This cap closes the rod end of an electric screw actuator. It holds the main bearing in the barrel and keeps the rod from turning.

Zero is the barrel's front face, plus is toward the rod's tip. The bearing's outer ring, 47 mm, ends at −2 in a 47.02 mm bore. Its lock nut, 40 mm across, turns up to +5, and the 30 mm roller nut up to +6. The rod is 13 mm square and slides 92 mm. It runs in a guide block 17.9 mm square with 3.5 mm corners, from +7 to +17, and a 1.5 mm wiper of the same outline in front. The drawn-in rod's shoulder stops at +19.5. The barrel has four M4 threads, 8 mm deep, at 45° on a 64 mm circle.

The rod pulls with up to 8 kN and twists with 7.5 N m. The actuator works between plates 76 mm apart. Quantity: 120 a year.

The pull of 8 kN comes from the bearing's outer ring, so the cap needs a firm lip there and a short way to the screws. I turn it from 6061, mill the outline and the square seat, and anodise it.

A spigot of 46.96 mm centres the cap and reaches 2.03 mm into the barrel: 0.03 mm more than the gap, so the ring is clamped. Its face carries the pull at about 34 MPa. The 5 mm flange has four lugs for M4 screws, which take 2 kN each; across the lugs it measures 72.4 mm, inside the 76 mm.

Behind the front wall a 43 mm chamber, open to +7, clears the lock nut by 1.5 mm all round and the roller nut by 1 mm endways. The wall itself is 11.5 mm thick, just the guide and wiper together. Its 18 mm square hole takes the rod's twist by shape, so the glue only keeps both in place. The cap ends at +18.5, 1 mm short of the rod's shoulder.

CAD program (CadQuery, mm):

```python
"""Leg nose cap. Clamps the four-point bearing and carries the rod's guide.

The barrel's front face, the brief's zero, lies at z = 130 here; plus is toward the rod's tip in both.
"""

import math
import cadquery as cq

PLAY = 0.04
PRESS = 0.03
CLEAR = {2: 2.4, 2.5: 2.9, 3: 3.4, 4: 4.5, 5: 5.5, 6: 6.6, 8: 9}
NUT_START = 10
WIPER = 1.5
CAP_FLANGE = 5

outside = 60
stroke = 92
rollers = 28  # their length
rod = 13  # a rounded square: across its flats
seat = 47  # four-point bearing: outside
bolt = 4
guide = 10  # its length

nut_end = NUT_START + stroke + rollers + 6
main_end = nut_end - 8
length = main_end + 2
nose = nut_end + 1 + guide + WIPER
nip = main_end - PRESS


def polar(d, angle):
    return d / 2 * math.cos(math.radians(angle)), d / 2 * math.sin(math.radians(angle))


def lugged():
    """The outline of the caps and of the housing's ends: a circle with four blended screw lugs."""
    r, lug, blend, reach = outside / 2, bolt + 0.2, 5, (outside + bolt) / 2
    spread = math.degrees(math.acos(((r + blend) ** 2 + reach**2 - (lug + blend) ** 2) / (2 * reach * (r + blend))))

    def touch(angle, side):
        """Where a lug meets its blend."""
        u, v = polar(2 * reach, angle)
        bu, bv = polar(2 * (r + blend), angle + side * spread)
        share = lug / (lug + blend)
        return u + (bu - u) * share, v + (bv - v) * share

    sketch = cq.Workplane("XY", origin=(0, 0, length)).moveTo(*polar(outside, spread - 45))
    for angle in range(45, 360, 90):
        sketch = (
            sketch.threePointArc(polar(outside, angle - 45), polar(outside, angle - spread))
            .tangentArcPoint(touch(angle, -1), relative=False)
            .tangentArcPoint(touch(angle, 1), relative=False)
            .tangentArcPoint(polar(outside, angle + spread), relative=False)
        )
    return sketch.close()


flange = lugged().extrude(CAP_FLANGE)

spigot = (
    cq.Workplane("XY", origin=(0, 0, nip))
    .circle((seat - PLAY) / 2)
    .extrude(length - nip)
    .faces("<Z").edges()
    .chamfer(0.3)
)

boss = (
    cq.Workplane("XY", origin=(0, 0, length))
    .circle((seat + 3) / 2)
    .extrude(nose - length)
    .faces(">Z").edges()
    .chamfer(4)
)

cavity = cq.Workplane("XY").circle((seat - 4) / 2).extrude(nut_end + 1)

guide_section = cq.Workplane("XY").rect(rod + 5, rod + 5).extrude(nose + 1).edges("|Z").fillet(3.5)

screws = (
    cq.Workplane("XY")
    .polarArray((outside + bolt) / 2, 45, 360, 4)
    .circle(CLEAR[bolt] / 2)
    .extrude(nose + 1)
)

result = flange.union(spigot).union(boss).cut(cavity).cut(guide_section).cut(screws)
```
